- Purpose: lets an M12 inductive sensor under a conveyor detect a plastic-framed pallet from below.
- Sits in a round recess in the pallet's sliding sole, 20.4 mm across and 2.5 mm deep.
- In the recess it rests on a central boss, 4.5 mm across, and on a narrow ledge that begins 9 mm from the centre.
- One plastic stud, 1.9 mm across, rises from the boss.
- The belt runs across the recess's mouth, and the sole wears with time; the target must never touch the belt.
- Sensor rating: IEC 60947-5-2, for this size a 12 mm square of mild steel, 1 mm thick.
- Dry indoor air; 16,000 needed a year.

With a single stud in the middle, the piece may turn, so I make it a disc: it looks the same to the sensor at any angle. A 12 mm square measures 17 mm across its corners and fits inside the 20 mm diameter. The disc also reaches 1 mm onto the ledge, which keeps it from rocking on the boss.

It is 1 mm DC01, the thickness the rating assumes, stamped and then zinc plated. That leaves its face 1.5 mm above the belt, as a reserve for wear of the sole.

The stud passes through a 2.2 mm hole and is melted into a 90° countersink, 3.2 mm wide, so its head takes almost nothing from that reserve. The same die that cuts the disc coins the countersink.

The model, in CadQuery:

```python
"""Bottom target."""

import cadquery as cq

DISC_D = 20
TARGET_T = 1
STUD_HOLE = 2.2
HEAD_D = 3.2

target = (
    cq.Workplane("XY")
    .circle(DISC_D / 2)
    .extrude(TARGET_T)
    .faces(">Z")
    .workplane()
    .cskHole(STUD_HOLE, HEAD_D, 90)
)

result = target
```
